The centre plate joins a box gripper to a robot's tool face. Datum is the centre of that face.

The robot offers six M8 threads on a 100 mm circle at 0°, 60° and so on, a 40 mm locating disc in the middle (it stands out 10 mm, and its 63 mm collar, sunk in the face, keeps it from dropping through the plate), and an 8 mm pin at (0, 50) that stands out 7 mm. Under the plate run two 40 mm slotted rails along x, at y = ±210, each taking M6 screws at x = ±75. On top sit two air blocks at (0, ±135) with M5 screws 17 mm either side in y, and a sensor block at (68, −70) with M5 screws 28 mm either side in y.

The gripper with its load weighs up to 45 kg; count double for acceleration. Live chicks travel right below, so nothing may fall out. It gets washed. 1,000 a year.

The plate hangs from the tool screws and works as a beam from them out to the rails. With double weight, each rail pulls 441 N at 210 mm. The outer tool screws stand at y = ±43 mm, so the lever is 167 mm and the moment is 74 N m. Less two 9 mm holes and a 5 mm thread, the section there is 177 × 12 mm. It has 4,248 mm³, which gives 17 MPa. That is low, and the 12 mm also gives the M5 screws full threads.

I cut it from 6061-T6 by laser, 200 × 460 mm, so it covers both rails. The middle is cut to 36 mm and then bored to 40 mm for the locating disc, because a laser edge isn't true enough to centre on. The other holes are drilled through a jig.

The pin hole is reamed only 8 mm deep, so a loose pin can't drop into a box. Anodising protects the plate in washing.

CAD program (build123d, mm):

```python
"""Centre plate. z = 0 is its underside; the brief's datum, the centre of the tool face, lies at z = 12."""

import math
from collections import namedtuple
from functools import cache
from build123d import *

UP = (0, 0, 1)
FORE = (1, 0, 0)
LEFT = (0, 1, 0)
LEAD_IN = 0.8  # chamfer at the mouth of a seat
DRILL_POINT = 140
PITCH = {3: 0.5, 4: 0.7, 5: 0.8, 6: 1, 8: 1.25, 10: 1.5, 12: 1.75, 14: 2, 16: 2}
FINE_PITCH = 1.5  # for fine threads; this plate has none
CLEARANCE = {3: 3.4, 4: 4.5, 5: 5.5, 6: 6.6, 8: 9, 10: 11, 12: 13.5, 14: 15.5, 16: 18}


def evenly(count, start=0.0):
    return tuple(start + 360 * k / count for k in range(count))


def polar(radius, angle):
    return radius * math.cos(math.radians(angle)), radius * math.sin(math.radians(angle))


TOOL_CIRCLE, TOOL_ANGLES, TOOL_PIN = 100, evenly(6, 30), 8  # ISO 9409-1-100-6-M8
GRIPPER_WIDTH = 460
RAIL = 40
CENTRE_WIDTH = 200
CENTRE_THICK = 12
RAIL_Y = (GRIPPER_WIDTH - RAIL) / 2
MANIFOLD_Y = 135
MANIFOLD_SCREWS = [(0, 17), (0, -17)]
DISTRIBUTOR_AT = (68, -70)
DISTRIBUTOR_SCREWS = [(0, 28), (0, -28)]


def facing(at, way, turn=0):
    """A place whose z points along way."""
    return Plane(tuple(at), x_dir=LEFT if way[0] else FORE, z_dir=way).location * Rot(0, 0, turn)


def corners(u0, u1, v0, v1):
    return [(u0, v0), (u1, v0), (u1, v1), (u0, v1)]


def outline(points, radius=0):
    with BuildSketch() as sketch:
        with BuildLine():
            Polyline(*points, close=True)
        make_face()
        if radius:
            fillet(sketch.vertices(), radius)
    return sketch.sketch.face()


def revolved(profile, at=(0, 0, 0), way=UP):
    """A solid of revolution from (radius, height) points."""
    return facing(at, way) * Solid.revolve(Plane.XZ * outline(profile), 360, Axis.Z)


class Seat(namedtuple("Seat", "name spots way d height cored fit island", defaults=[0, 0, 0])):
    """A round milled face or bore with its floor at each spot. cored: a width that lies inside the hole that is there already, which the shape doesn't use; fit: the length that locates; island: a spigot left standing."""

    def shape(self):
        r, inner = self.d / 2, self.island / 2
        if self.island:
            return revolved([(inner, 0), (r, 0), (r, self.height), (0, self.height), (0, self.fit), (inner - LEAD_IN, self.fit), (inner, self.fit - LEAD_IN)])
        mouth = [(r, self.fit - LEAD_IN), (r + LEAD_IN, self.fit), (r + LEAD_IN, self.height)] if self.fit else [(r, self.height)]
        return revolved([(0, 0), (r, 0), *mouth, (0, self.height)])


class Holes(namedtuple("Holes", "name spots way d depth kind spot fine tip", defaults=["drill", None, False, DRILL_POINT])):
    """Drilled, tapped or reamed holes below each spot. spot: diameter and height of a spot face or counterbore above it."""

    @property
    def pitch(self):
        return FINE_PITCH if self.fine else PITCH[self.d]

    @property
    def drill(self):
        """Diameter and full depth of the drilled hole."""
        if self.kind == "tap":
            return round(self.d - self.pitch, 1), self.depth + 2 * self.pitch
        return {"ream": (self.d - 0.2, self.depth + 1), "ream to the floor": (self.d - 0.2, self.depth)}.get(self.kind, (self.d, self.depth))

    def shape(self):
        (d, depth), r = self.drill, self.d / 2
        tip = [(0, -depth - d / 2 / math.tan(math.radians(self.tip / 2)))] + ([(d / 2, -depth), (d / 2, -self.depth)] if depth > self.depth else [])
        top = [(r, 0), (self.spot[0] / 2, 0), (self.spot[0] / 2, self.spot[1]), (0, self.spot[1])] if self.spot else [(r, 1), (0, 1)]
        return revolved([*tip, (r, -self.depth), *top])


def machine(cuts):
    """Takes the listed cuts out of the part that is being built."""
    for cut in cuts:
        tool = cut.shape()
        add([facing(spot, cut.way) * tool for spot in cut.spots], mode=Mode.SUBTRACT)


def blank(points, holes=(), radius=0):
    """A flat outline with (diameter, centres) holes."""
    with BuildSketch() as sketch:
        add(outline(points, radius))
        for d, spots in holes:
            with Locations(*spots):
                Circle(d / 2, mode=Mode.SUBTRACT)
    return sketch.sketch.face()


def centred(length, width):
    return corners(-length / 2, length / 2, -width / 2, width / 2)


def plate(face, thick, cuts=()):
    with BuildPart() as part:
        extrude(face, thick, dir=UP)
        machine(cuts)
    return part.part


TOOL_HOLES = [polar(TOOL_CIRCLE / 2, a + 90) for a in TOOL_ANGLES]
CENTRE_SCREWS = centred(CENTRE_WIDTH - 50, 2 * RAIL_Y)
CENTRE_PLATE = blank(centred(CENTRE_WIDTH, GRIPPER_WIDTH), [(36, [(0, 0)])], 4)
CENTRE_CUTS = [Holes("rail holes", [(x, y, CENTRE_THICK) for x, y in CENTRE_SCREWS], UP, CLEARANCE[6], CENTRE_THICK + 1),
               Holes("flange holes", [(x, y, CENTRE_THICK) for x, y in TOOL_HOLES], UP, CLEARANCE[8], CENTRE_THICK + 1),
               Holes("manifold threads", [(x, y + s * MANIFOLD_Y, CENTRE_THICK) for s in (1, -1) for x, y in MANIFOLD_SCREWS], UP, 5, CENTRE_THICK + 2, "tap"),
               Holes("distributor threads", [(DISTRIBUTOR_AT[0] + x, DISTRIBUTOR_AT[1] + y, CENTRE_THICK) for x, y in DISTRIBUTOR_SCREWS], UP, 5, CENTRE_THICK + 2, "tap"),
               Holes("pin hole", [(0, TOOL_CIRCLE / 2, CENTRE_THICK)], UP, TOOL_PIN, 8, "ream to the floor"),  # blind, so that the pin cannot drop into a box
               Seat("pilot bore", [(0, 0, -0.5)], UP, 40, CENTRE_THICK + 1, 34, CENTRE_THICK + 0.5)]


@cache
def make_centre_plate():
    return plate(CENTRE_PLATE, CENTRE_THICK, CENTRE_CUTS)


result = make_centre_plate()
```
